The head of a concrete screed rolls freely about a lengthwise axis, and a fixed stop in the frame must end that roll at 5° each way. The stop lies parallel to the roll axis, 145 mm to one side. Distances run rearward from the front face of the frame's front bulkhead: the two 5 mm steel bulkheads, each with a 25.3 mm hole for the stop, start at 0 and 200 mm, and the rolling plate, 20 mm thick with a slot 27 mm wide and 50.5 mm long, starts at 213.6 mm. If the head tips to one side, the slot's end may press on the stop with up to 13 kN. Fifty are needed yearly, for outdoor use.

The stop sticks out past the rear bulkhead to reach the slot, so it works as a short cantilever. Fixed in one 5 mm plate it would bend that plate; running through both bulkheads, 200 mm apart, it turns the moment into a pair of forces.

A 25 mm round bar of S355 leaves 1 mm on each side in the 27 mm slot. Along the slot it has 12.7 mm each way, which at 145 mm from the roll axis is 5.0°. The load acts about 21 mm from the middle of the rear bulkhead, so bending is 13 kN × 21 mm = 0.27 kN·m, or 180 MPa, half the steel's yield.

The bar is 239 mm long. That covers both bulkheads and the full 20 mm of the slotted plate, with a few millimetres left at the front for a weld. It is simply sawn to length from cold-drawn bar, since nothing runs or seals on it, then welded to both bulkheads and painted with the frame. Hot-rolled bar can be up to 0.5 mm thicker, and might not enter the 25.3 mm holes.

The part in CadQuery (millimetres):

```python
"""Roll peg. Runs through both bulkheads, which take the moment of its stop.

z = 0 is its front end, 5 mm ahead of the front bulkhead's front face, and z runs rearward.
ROLL_FRONT and ROLL_BACK are places along the machine, counted forward: ROLL_FRONT lies 5 mm behind the rear bulkhead, ROLL_BACK 5 mm ahead of the front one.
"""

import math
import cadquery as cq

ROLL_FLANGE = 3
ROLL_FRONT = -970
ROLL_BACK = -755
ROLL_PEG_D = 25
ROLL_PLAY = 1.2
YOKE_T = 20
YOKE_X = ROLL_FRONT - ROLL_FLANGE - ROLL_PLAY / 2 - YOKE_T
ROLL_PEG_L = math.ceil(ROLL_BACK - YOKE_X)

result = cq.Workplane("XY").circle(ROLL_PEG_D / 2).extrude(ROLL_PEG_L)
```
